Two legs of a walking toy must always swing in opposite directions. This part links them through two pushrods and brings them back to the middle. One per toy, 100,000 a year.

The datum is the tip of its pivot post, on the post's axis; depths count towards the post's root.
- The post is 6.0 mm across, with a shoulder 4.8 deep. A 10 mm screw washer closes its tip.
- The pushrods move up and down by 2.7 mm, at 20 to either side. Each is 3.4 thick and has a fork 8.2 high inside, open towards the root, from 0.2 behind the datum to 3.5 deep.
- A coil spring, 5.5 across and 9 long when fitted, with 6.5 N of preload, lies crosswise 9.5 above the post's axis and 4.5 deep. Two fixed prongs, 1.2 thick and 9 apart, reach in from the root's side to 1.9 deep and touch its ends.

If a child pushes one foot while the other is held, each rod loads the part with 105 N. The pivot is greased.

Opposite motion calls for a plain see-saw. It is a 3 mm plate with round ends, 8 mm across, at 20 mm to either side. Round ends tilt in the 8.2 mm forks without jamming.

The arms are 7.4 mm deep. They are worst loaded where they leave the wider middle, 11.7 mm from the rod: 105 × 11.7/27.4 = 45 MPa. Acetal yields at about 65 MPa and slides well on the post and in the forks, so I choose it.

The hub is 4.5 mm long, to steady the plate on its post, and leaves 0.3 mm of end play. Its bore is 6.2 mm.

Above the hub a trough 9 mm long holds the spring. Slots 3.6 mm wide in its end walls let the prongs in, while the 5.5 mm spring still bears on the walls beside them. Tilting either way squeezes the spring between one wall and the opposite prong.

The back is flat, so the part is injection moulded in one mould half under a plain plate.

CAD program (build123d, mm):

```python
"""Rocker. A see-saw that sends one leg back as far as the other goes forward. Two fixed prongs enter its trough at both ends.

The origin lies on the post's axis in the flat back, 0.2 mm deeper than the post's tip; z runs toward the post's root, y up."""

import math
from build123d import *

DRAFT = 0.6
PLAY = 0.15  # a side, between spring and trough
LEVEL = Plane.XY
ROD_X = 20
ROCKER_Y = 9  # the flat back's depth in the toy; CENTRE_Y counts from the same zero
ROCKER_T = 3
ROCKER_POST = 6
ROCKER_END = 8
CENTRE_SPRING = (0.7, 5.5, 9, 10.2)  # wire, outside, fitted, free: 6.5 N bring the legs together, 0.3 N at each foot
CENTRE_ARM, CENTRE_Y, TROUGH_WALL = 9.5, 13.3, 1.4  # it lies in a trough above the rocker's post


def mirrored(half):
    return half + [(-u, v) for u, v in reversed(half)]


def winding(corners):
    """1 if a polygon runs anticlockwise, else -1."""
    return 1 if sum(a[0] * b[1] - a[1] * b[0] for a, b in zip(corners, corners[1:] + corners[:1])) > 0 else -1


def turned(plane, at, *steps):
    """A round body about the plane's normal through at: (diameter, level) from one end to the other."""
    profile = Wire.make_polygon([(0, 0, steps[0][1]), *((d / 2, 0, level) for d, level in steps), (0, 0, steps[-1][1])])
    return plane * Pos(*at) * Rot(Z=37) * Solid.revolve(Face(profile), 360, Axis.Z)


def post(plane, at, d, tip, root, draft=DRAFT):
    """A round post or hole, d across at its tip and wider by its draft toward its root."""
    return turned(plane, at, (d, tip), (d + 2 * abs(root - tip) * math.tan(math.radians(draft)), root))


def grown(corners, by):
    """A polygon with every side moved outward."""
    normals = [Vector(b[1] - a[1], a[0] - b[0]).normalized() * winding(corners) for a, b in zip(corners, corners[1:] + corners[:1])]
    return [tuple(Vector(*p) + (m + n) * (by / (1 + m.dot(n))))[:2] for p, m, n in zip(corners, normals[-1:] + normals, normals)]


def pad(plane, outline, root, tip, draft=DRAFT):
    """A prism on an outline (a sketch, or a polygon's corners), which narrows by its draft from root to tip."""
    face, high = Face(Wire.make_polygon(outline[::winding(outline)])) if isinstance(outline, list) else outline.faces()[0], abs(tip - root)
    prism = Solid.extrude_taper(face, (0, 0, high), draft) if draft else Solid.extrude(face, (0, 0, high))
    return plane.offset(root) * (prism if tip > root else prism.mirror(Plane.XY))


def box(u0, u1, v0, v1):
    return [(u0, v0), (u1, v0), (u1, v1), (u0, v1)]


half, wide, top = CENTRE_SPRING[2] / 2, CENTRE_SPRING[1] / 2 + PLAY, CENTRE_Y + CENTRE_SPRING[1] / 2 - ROCKER_Y
trough = box(-half, half, CENTRE_ARM - wide, CENTRE_ARM + wide)
with BuildPart() as rocker:
    with BuildSketch():
        Rectangle(2 * ROD_X, ROCKER_END - 0.6)
        Polygon(*mirrored([(half + 1, CENTRE_ARM - wide), (half + 4.5, 3), (half + 4.5, -3), (3, -6)])[::-1], align=None)
        with GridLocations(2 * ROD_X, 0, 2, 1):
            Circle(ROCKER_END / 2)
    extrude(amount=ROCKER_T)
    add(post(LEVEL, (0, 0), ROCKER_POST + 5, ROCKER_T + 1.5, ROCKER_T))
    add(pad(LEVEL, grown(trough, TROUGH_WALL + 0.1), 0, top))
    add([pad(LEVEL, outline, top, TROUGH_WALL) for outline in (grown(trough, 0.03), box(-half - 3, half + 3, CENTRE_ARM - 1.8, CENTRE_ARM + 1.8))],
        mode=Mode.SUBTRACT)
    add(turned(LEVEL, (0, 0), (ROCKER_POST + 0.2, 0), (ROCKER_POST + 0.2, ROCKER_T + 1.1), (ROCKER_POST + 0.8, ROCKER_T + 1.5)),
        mode=Mode.SUBTRACT)

result = rocker.part
```
